A status light sits in the left shoulder of a robotic mower. This frame fills the opening in the cover and holds the lens. Datum: the ground under the rear axle's middle, x left, y rearward (mm). Depths are measured inward from the cover's curved skin, which is supplied as a surface.
- Opening in the cover, corners in plan with their radii (x, y, radius): (124, -178, 1), (125, -331, 1), (146, -314, 22), (153, -245, 400), (153, -192, 14). The cover is 3.4 thick.
- Lens window, corners likewise: (129, -191, 1), (130, -317, 1), (141, -309, 8), (146, -245, 300), (146, -199, 6). It ends 0.1 below the skin.
- Both outlines hold at a height of 188. The edges of opening and lens lean 0.7 degrees from upright, so that both narrow toward the top.
- The polycarbonate lens has a flange behind its window, 2.3 to 3.9 deep, with its edge 3 inside the opening's.
- Goes in from inside the cover; must look flush and keep out a hose jet.
- No load beyond knocks. 60,000 a year.

The frame must follow a curved skin, show a glossy face and bond well to a polycarbonate lens. I mould it in black PC, the lens's own material, so both expand alike.

It enters from behind, so it gets a flange 2.2 thick that reaches 3.5 past the opening. The flange starts 3.5 deep, which leaves 0.1 for adhesive behind the 3.4 cover. The raised middle fills the opening flush with the skin, with 0.25 of gap all round.

From behind, a pocket leaves a front wall of 2.2. Its edge lies 2.4 inside the opening's, so the lens flange drops in with 0.6 to spare and has 0.1 for its own bond. The window is 0.15 larger than the lens on each side, close enough to hide the joint. All edges are drawn along one upright direction with 0.7 degrees of draft, so the mould needs no slides.

The model, in build123d:

```python
"""Left light bezel."""

import math
from bisect import bisect
from functools import cache
from itertools import accumulate
from build123d import *

def tan(degrees):
    return math.tan(math.radians(degrees))


def both(half):
    """A whole outline, or a whole set of places, from the half at +x."""
    return [*half, *[(-p[0], *p[1:]) for p in reversed(half) if p[0]]]


DRAFT = 1  # degrees
CROWN = [(-417, 96, 11, 0), (-416, 118, 11, 0), (-412, 133, 11, 1), (-401, 147, 10, 2), (-383, 163, 9, 4), (-350, 186, 6, 7), (-300, 211, 2, 10), (-260, 226, 0, 11),
         (-215, 239, 0, 11), (-160, 249, 0, 11), (-105, 254, 0, 11), (-50, 255, 0, 11), (0, 253, -1, 11), (50, 249, -7, 11), (82, 245, -13, 10), (97, 241, -16, 8),
         (104, 230, -16, 4), (106, 212, -16, 0), (107, 190, -16, 0)]
PLAN = [(62, -414, 150), (163, -379, 95), (200, -319, 105), (208, -157, 62), (113, -95, 30), (57, 114, 4)]  # half the outline at the shell's rim
RIM = [(-430, 108), (-385, 108), (-345, 110), (-305, 115), (-245, 127), (-187, 140), (-160, 148), (-135, 159), (-113, 169), (-89, 176), (-39, 187), (10, 197), (60, 207), (130, 220)]
FLANK = [(-410, 84, 0, 70, 8, 0.3, 0.3), (-404, 85, 0, 50, 10, 0.35, 0.3), (-392, 85, 0, 32, 8, 0.45, 0.3), (-370, 87, 0, 26, 7, 0.55, 0.26), (-335, 88, 0, 25, 6, 0.58, 0.24),
         (-290, 89, -2, 27, 5, 0.58, 0.22), (-240, 89, -8, 29, 5, 0.55, 0.2), (-195, 88, -16, 32, 5, 0.5, 0.18), (-160, 87, -22, 36, 10, 0.45, 0.16), (-135, 86, -22, 46, 26, 0.35, 0.2),
         (-112, 84, -12, 58, 36, 0.33, 0.25), (-92, 80, 2, 65, 26, 0.33, 0.3), (-60, 76, 6, 67, 18, 0.33, 0.3), (0, 70, 0, 69, 16, 0.33, 0.3), (60, 61, 0, 70, 14, 0.33, 0.3),
         (115, 52, 0, 72, 14, 0.33, 0.3)]
SHELL_WALL = 3.4
LIGHT = [(124, -178, 1), (125, -331, 1), (146, -314, 22), (153, -245, 400), (153, -192, 14)]
LENS = [(129, -191, 1), (130, -317, 1), (141, -309, 8), (146, -245, 300), (146, -199, 6)]


def outline(corners, grow=0, z=0):
    """A closed wire through corners (x, y) or (x, y, radius), moved outward by grow."""
    points = [Vector(c[0], c[1], z) for c in corners]
    hand = math.copysign(1, sum(a.cross(b).Z for a, b in zip(points, points[1:] + points[:1])))
    edges, ends = [], []
    for k, corner in enumerate(corners):
        come, go = (points[k] - points[k - 1]).normalized(), (points[(k + 1) % len(points)] - points[k]).normalized()
        turn = math.atan2(come.cross(go).Z, come.dot(go))
        at = points[k] + (come + go).normalized().cross(Vector(0, 0, hand)) * (grow / math.cos(turn / 2))
        radius = max(corner[2] + grow * hand * math.copysign(1, turn), 0.25) if len(corner) > 2 and corner[2] else 0
        run = radius * math.tan(abs(turn) / 2)
        ends.append((at - come * run, at + go * run))
        if radius:
            edges.append(Edge.make_three_point_arc(ends[-1][0], at + (go - come).normalized() * (radius / math.cos(turn / 2) - radius), ends[-1][1]))
        else:
            edges.append(None)
    lines = [Edge.make_line(a[1], b[0]) for a, b in zip(ends, ends[1:] + ends[:1])]
    return Wire([e for pair in zip(edges, lines) for e in pair if e is not None])


def stack(corners, levels, plane=Plane.XY):
    """One outline lofted straight through levels (z, grow)."""
    return Solid.make_loft([plane * outline(corners, grow, z) for z, grow in levels], ruled=True)


def prism(corners, z0, z1, grow=0, draft=DRAFT, plane=Plane.XY, at=None):
    """An outline that holds at z0 (or at the height given) and leans in by the draft toward z1."""
    if not draft:
        return Solid.extrude(Face(plane * outline(corners, grow, z0)), plane.z_dir * (z1 - z0))
    lean = math.copysign(1, z1 - z0) * tan(draft)
    return stack(corners, [(z, grow - (z - (z0 if at is None else at)) * lean) for z in (z0, z1)], plane)


def one(shape):
    """The largest solid of a boolean's result."""
    return max((s for part in (shape if isinstance(shape, list) else [shape]) for s in part.solids()), key=lambda s: s.volume)


def cut(*shapes):
    add(list(shapes), mode=Mode.SUBTRACT)


def along(rows, y):
    """The row at y, on smooth curves through a table whose first column is y."""
    k = min(max(bisect([r[0] for r in rows], y) - 1, 0), len(rows) - 2)
    a, b, before, after = rows[k], rows[k + 1], rows[max(k - 1, 0)], rows[min(k + 2, len(rows) - 1)]
    step = b[0] - a[0]
    t = (y - a[0]) / step
    return [(1 + 2 * t) * (1 - t) ** 2 * a[i] + t * t * (3 - 2 * t) * b[i]
            + step * t * (1 - t) * ((1 - t) * (b[i] - before[i]) / (b[0] - before[0]) - t * (after[i] - a[i]) / (after[0] - a[0])) for i in range(1, len(a))]


@cache
def roof(depth=0):
    """All that lies under the crowned top, less a layer of that depth."""
    steps = [0, *accumulate(math.dist(a[:2], b[:2]) for a, b in zip(CROWN, CROWN[1:]))]
    wires = []
    for x in (-215, 0, 215):
        share = (x / 100) ** 2
        centre = Edge.make_spline([Vector(x, y, z) for y, z, *_ in CROWN], parameters=steps)
        points = []
        for y, z, back, down in CROWN:
            way = centre.tangent_at(Vector(x, y, z))
            points.append(Vector(x, y + back * share + way.Z * depth, z - down * share - way.Y * depth))
        feet = [Vector(x, p.Y, 20 + depth) for p in (points[-1], points[0])]
        wires.append(Wire([Edge.make_spline(points, parameters=steps), *(Edge.make_line(a, b) for a, b in zip([points[-1], *feet], [*feet, points[0]]))]))
    return Solid.make_loft(wires)


@cache
def roof_z(x, y, depth=0):
    return max(p.Z for p, _ in roof(depth).find_intersection_points(Axis((x, y, 300), (0, 0, -1))))


@cache
def flank_grid():
    """Ribs of points from above the crease to below the rim, evenly spaced along the rim."""
    rim = outline(both(PLAN))
    spots = sorted((p for p in rim.positions([k / 104 for k in range(104)]) if p.X > 55 and -405 < p.Y < 112), key=lambda p: p.Y)
    ribs = []
    for spot in spots:
        crease, back, slope, lean, hold, full = along(FLANK, spot.Y)
        top, low = Vector(crease, spot.Y + back, roof_z(crease, min(spot.Y + back, 85))), Vector(spot.X, spot.Y, along(RIM, spot.Y)[0])
        way, chord = Vector(low.X - top.X, -back).normalized(), (top - low).length
        out, up = (way - Vector(0, 0, tan(slope))).normalized(), (Vector(0, 0, 1) - way * tan(lean)).normalized()
        rib = Wire([Edge.make_line(top - out * 14, top), Edge.make_bezier(top, top + out * hold * chord, low + up * full * chord, low), Edge.make_line(low, low - up * 10)])
        ribs.append(rib.positions([k / 14 for k in range(15)]))
    return [*([p + Vector(-13, -5.5) * k for p in ribs[0]] for k in (3, 2, 1)), *ribs]


@cache
def beside(depth=0):
    """All that lies outside the left flank, with a layer of that depth."""
    grid = flank_grid()
    face = Face.make_surface_from_array_of_points(grid, tol=0.15, min_deg=3, max_deg=3)
    if depth:
        normals = [[face.normal_at(p) for p in rib] for rib in grid]
        grid = [[p - n * math.copysign(depth, n.X * depth) for p, n in zip(*rib)] for rib in zip(grid, normals)]
        face = Face.make_surface_from_array_of_points(grid, tol=0.15, min_deg=3, max_deg=3)
    return Solid.extrude(face, (220, 0, 0))


def shaft_of(corners, grow=0):
    """An outline drawn up through the shoulder, with draft."""
    return prism(corners, 130, 240, grow, 0.7, at=188)


def flank_layer(corners, grow, outer, inner):
    """What lies within an outline between two depths under the left shoulder's skin."""
    return one(one(shaft_of(corners, grow) & beside(inner)) - beside(outer))


@cache
def make_light_bezel_left():
    with BuildPart() as bezel:
        add(flank_layer(LIGHT, 3.5, SHELL_WALL + 0.1, 5.7))
        add(flank_layer(LIGHT, -0.25, 0, 4))
        cut(one(shaft_of(LIGHT, -2.4) - beside(2.2)) & beside(8), shaft_of(LENS, 0.15))
    return bezel.part


result = make_light_bezel_left()
```
